A robot's plastic head, about 1 kg with its electronics, needs a mount on the neck. It must lift off whole for service. 300 a year.

Datum: the neck's axis, at the top of the torso.

- Torso: a plastic shell with a 64 mm round opening. Its height varies by a few millimetres, and the mount should rest on it.
- Post: fixed steel tube, 20 mm square, its middle 13 mm ahead of the axis, ending 21 mm up.
- Head: a 3 mm plastic wall, bored to 95 mm, with M4 clearance holes 6 mm up, at the back and 120 degrees each side of it. A fourth hole at the front, 6 mm up, admits a key.
- Electronics bracket: stands on the mount with four M4 screws, 40 mm apart across and 56 mm fore and aft.
- Cable: a 10 x 9 mm plug passes behind the post.

It sits 1.27 m above the floor on a robot that mustn't be top-heavy.

The torso's height isn't certain, so the mount can't sit at a fixed place on the post. I make it a disc that slides down the post until it rests on the torso, and a set screw locks it there.

It is 6061 aluminium, turned from a billet: about 0.3 kg, where steel would be nearly three times that, high up.

- **Outside:** 94.7 mm in diameter and 16 mm high, an easy fit in the head's bore. A 63.4 mm spigot, 4 mm deep, centres it in the torso's opening.
- **Post hole:** 20.4 mm square, broached, 13 mm ahead of the axis. It also keeps the head from turning.
- **Lock:** an M6 thread from the front, 6 mm up, behind a 6.6 mm entry, in line with the head's key hole.
- **Cable:** a 16 mm hole, 18 mm behind the axis, passes the plug's 13.5 mm diagonal.
- **Threads:** three radial M4 for the head, with about 9 mm of thread each, and four M4 in the top for the bracket, 10 mm deep.

The part in CadQuery (millimetres):

```python
"""Neck collar."""

import math
import cadquery as cq

NECK_Z = 1266
NECK_BORE = 64
NECK_SCREW_Z = NECK_Z + 6
NECK_SCREWS = [(x, y) for x in (-20, 20) for y in (-28, 28)]
HEAD_SCREW_R, HEAD_SCREW_ANGLES = 50.3, (90, 210, 330)  # the head's screws: radius of their seats, degrees round the axis
CLEAR = {3: 3.4, 4: 4.5, 5: 5.5, 6: 6.6, 8: 9}  # clearance holes
SET_SCREW_D = 6
BEAM_DEEP = 25
CAP_GAP = 1
BEAM_Y = -(BEAM_DEEP + CAP_GAP) / 2  # the post's middle, from the neck's axis
NECK_POST_HOLE = 20.4
NECK_WIRE_Y = 18
NECK_WIRE_HOLE = 16
NECK_COLLAR_D, NECK_COLLAR_H, NECK_COLLAR_EDGE, HEAD_TAP = 94.7, 16, 1, 12
NECK_SPIGOT_D = NECK_BORE - 0.6
NECK_SPIGOT_H = 4
NECK_TAP = 10
COLLAR_SCREW_SUNK = 10


def sin(degrees):
    return math.sin(math.radians(degrees))


def cos(degrees):
    return math.cos(math.radians(degrees))


def bore(point, way, d, deep):
    """The cylinder that a drill takes out, from point along way."""
    return cq.Solid.makeCylinder(d / 2, deep, cq.Vector(*point), cq.Vector(*way))


def turned(profile):
    """The turned piece with the half section (radius, z)."""
    return cq.Workplane("XZ").polyline(profile).close().revolve(360, (0, 0), (0, 1))


def head_screw_seats():
    return [(cq.Vector(HEAD_SCREW_R * cos(a), HEAD_SCREW_R * sin(a), NECK_SCREW_Z), cq.Vector(cos(a), sin(a), 0)) for a in HEAD_SCREW_ANGLES]


r, spigot, c, screw_z = NECK_COLLAR_D / 2, NECK_SPIGOT_D / 2, NECK_COLLAR_EDGE, NECK_SCREW_Z - NECK_Z
collar = turned([(0, -NECK_SPIGOT_H), (spigot - c, -NECK_SPIGOT_H), (spigot, c - NECK_SPIGOT_H), (spigot, 0), (r - c, 0), (r, c), (r, NECK_COLLAR_H - c),
                 (r - c, NECK_COLLAR_H), (0, NECK_COLLAR_H)])
openings = (
    cq.Workplane("XY")
    .moveTo(0, BEAM_Y).rect(NECK_POST_HOLE, NECK_POST_HOLE)
    .moveTo(0, NECK_WIRE_Y).circle(NECK_WIRE_HOLE / 2)
    .extrude(NECK_COLLAR_H, both=True)
)
collar = (
    collar.cut(openings)
    .copyWorkplane(cq.Workplane("XY", origin=(0, 0, NECK_COLLAR_H)))
    .pushPoints(NECK_SCREWS).hole(4, NECK_TAP)
    .pushPoints(NECK_SCREWS).hole(3.3, NECK_TAP + 1.9)
    .cut(bore((0, BEAM_Y, screw_z), (0, -1, 0), SET_SCREW_D, r))
    .cut(bore((0, -r, screw_z), (0, 1, 0), CLEAR[6], COLLAR_SCREW_SUNK))
)
for point, way in head_screw_seats():
    seat = (point - cq.Vector(0, 0, NECK_Z)).toTuple()
    inward = (way * -1).toTuple()
    collar = collar.cut(bore(seat, inward, 4, HEAD_TAP)).cut(bore(seat, inward, 3.3, HEAD_TAP + 1.9))

result = collar
```
